In a small swing unit, the outer ring of the output bearing lies loose in its seat and must be held down without play. Design the piece that holds it.

Requirements, with heights from the top face of that ring:

- The ring is 34.924 mm outside; only its face beyond 32 mm diameter may be touched.
- Around it stands a collar with an M38 × 0.5 outside thread, from 0.2 to 2.25 mm below the datum. The body's top lies at 3.5 mm below.
- A flange turns over it, with a recess 40.2 mm across whose roof is 1.1 mm above the datum. The flange's boss, 27.2 mm across, turns inside.
- Pull on the output: 333 N.
- It must come off for service.
- 300 a year.

There is 1.1 mm of height over the ring and 1.1 mm of radius outside the thread, so this becomes a thin ring nut. It is 39.8 mm across and 3.5 mm high, with at least 0.2 mm of air to the turning flange at the side and top.

A lip 0.89 mm thick, open to 32.2 mm, presses on the ring. Tightened to 8 N m, the nut clamps with about 8 / (0.2 × 0.038) = 1,050 N, three times the pull. So thin a lip and wall ask for alloy steel, 42CrMo4. Nearly three turns of thread engage. A little low-strength threadlocker on them keeps the nut from working loose as the output swings to and fro, and still lets it off for service.

Thread and clamping face are turned from tube in one chucking, so that the lip bears evenly all round. There is no room for flats or a hexagon. Four 1.4 mm holes in the lip take a pin spanner instead.

CAD program (OpenSCAD, mm):

```openscad
// Bearing cap, in place. z = 0 is the base of the swing unit; the ring's top face, from which the brief counts, is MAIN_TOP, z = 28.912.

$fn = 192;

LEAD = 0.3;  // lead-in and edge chamfer
MAIN_W = 4.762;
MAIN_Z = 24.15;
MAIN_RELIEF_D = 32.2;
COLLAR_D = 38;
CAP_D = 39.8;
CAP_Z = 26.3;
CAP_TOP = 29.8;
SPANNER_D = 1.4;  // four pin spanner holes
SPANNER_R = 18.1;
eps = 0.01;

MAIN_TOP = MAIN_Z + MAIN_W;

// A hole going down from z = 0, open at both ends.
module bored(d, depth) {
    translate([0, 0, -depth - eps])
        cylinder(d = d, h = depth + 2 * eps);
}

// The section to revolve about z, from [diameter, z] corners.
module half_section(corners) {
    polygon([for (c = corners) [c[0] / 2, c[1]]]);
}

module cap() {
    difference() {
        rotate_extrude()
            half_section([
                [COLLAR_D, CAP_Z],
                [CAP_D, CAP_Z],
                [CAP_D, CAP_TOP - LEAD],
                [CAP_D - 2 * LEAD, CAP_TOP],
                [MAIN_RELIEF_D, CAP_TOP],
                [MAIN_RELIEF_D, MAIN_TOP],
                [COLLAR_D, MAIN_TOP]
            ]);
        for (k = [0:3])
            rotate([0, 0, 90 * k])
                translate([SPANNER_R, 0, CAP_TOP])
                    bored(SPANNER_D, CAP_TOP - MAIN_TOP);
    }
}

cap();
```
